We need the wheel body for a floor robot's drive, 400,000 a year at two per robot. It carries a soft tyre, 66 mm outside, 58 inside and 18 wide, that must never creep round or come off.

Take the shoulder on the steel axle as zero, outward positive. Beyond it the axle is 5 mm thick, knurled, and ends at 8.3. The tyre lies from −8 to +10. Inboard of the shoulder stand the bush's flange, 14 mm across, up to −1.3, and the boss that holds it, 15 mm across, up to −3.3. The gearbox face is at −9.5. Outside, a fixed wall stands at 12.2.

The wheel carries 17 N and up to 0.8 N m. Hair on the floor is the enemy here: it winds onto axles and works into bushes.

Hair gets to the bush along the axle, so I make the wheel a dish that opens inboard. Its rim reaches in to −8 and overlaps boss and flange by 6.7 mm, and hair has to turn back on itself to reach the bush.

Rim and web are 2.4 mm thick. The hub, 9.4 mm across, runs in to the axle's shoulder, which sets the wheel's place. Six ribs, 1.6 mm thick, tie hub to rim against side loads.

The bore is blind and leaves 1.5 mm of closed face outside. It tapers from about 5.1 mm at its mouth to 4.9 at the bottom, so the 5 mm end starts easily and grips harder as it goes in, and the knurl takes the torque.

I choose injection-moulded ABS, because the tyre can then be moulded straight onto the rim in a second mould. The bond stops it from creeping.

The model, in CadQuery:

```python
"""Wheel, about the z axis, with +z outward. The axle's shoulder, zero in the brief, lies at z = 119."""

import math
import cadquery as cq

DRAFT = 0.6  # on every face along a pull
WALL = 2.4  # rim and web
CORNER_R = 1  # the dish's inside corner and the hub's root; the ribs' roots are sharp
TYRE_X = (111, 129)
RIM_D = 58
AXLE_X = (92.8, 127.3)
AXLE_STEP = 119

inner, outer = TYRE_X
web = outer - WALL
slope = math.tan(math.radians(DRAFT))

# rim, web and hub
wheel = (
    cq.Workplane("XZ")
    .polyline(
        [
            (0, AXLE_STEP),
            (9.4 / 2 - (web - AXLE_STEP) * slope, AXLE_STEP),
            (9.4 / 2, web),
            (RIM_D / 2 - WALL - (web - inner) * slope, web),
            (RIM_D / 2 - WALL, inner),
            (RIM_D / 2, inner),
            (RIM_D / 2 - (outer - inner) * slope, outer),
            (0, outer),
        ]
    )
    .close()
    .revolve(360, (0, 0), (0, 1))
    .edges("%CIRCLE")
    .edges(cq.selectors.BoxSelector((-1, -1, web - 0.1), (1, 1, web + 0.1)))
    .fillet(CORNER_R)
)

# ribs
rib_start, rib_end = 4, RIM_D / 2 - 1.5
rib = (
    cq.Workplane("XY", origin=(0, 0, web))
    .center((rib_start + rib_end) / 2, 0)
    .rect(rib_end - rib_start, 1.6)
    .extrude(AXLE_STEP + 1 - web, taper=DRAFT)
)
for k in range(6):
    wheel = wheel.union(rib.rotate((0, 0, 0), (0, 0, 1), 60 * k))

# tight on the axle's end; the knurl stands proud of all of it
depth = AXLE_X[1] + 0.2 - AXLE_STEP
bore = cq.Solid.makeCone(4.9 / 2 + depth * slope, 4.9 / 2, depth, cq.Vector(0, 0, AXLE_STEP))
lead_in = cq.Solid.makeCone(5 / 2 + 0.5, 5 / 2, 0.5, cq.Vector(0, 0, AXLE_STEP))
wheel = wheel.cut(cq.Workplane(obj=bore)).cut(cq.Workplane(obj=lead_in))

result = wheel
```
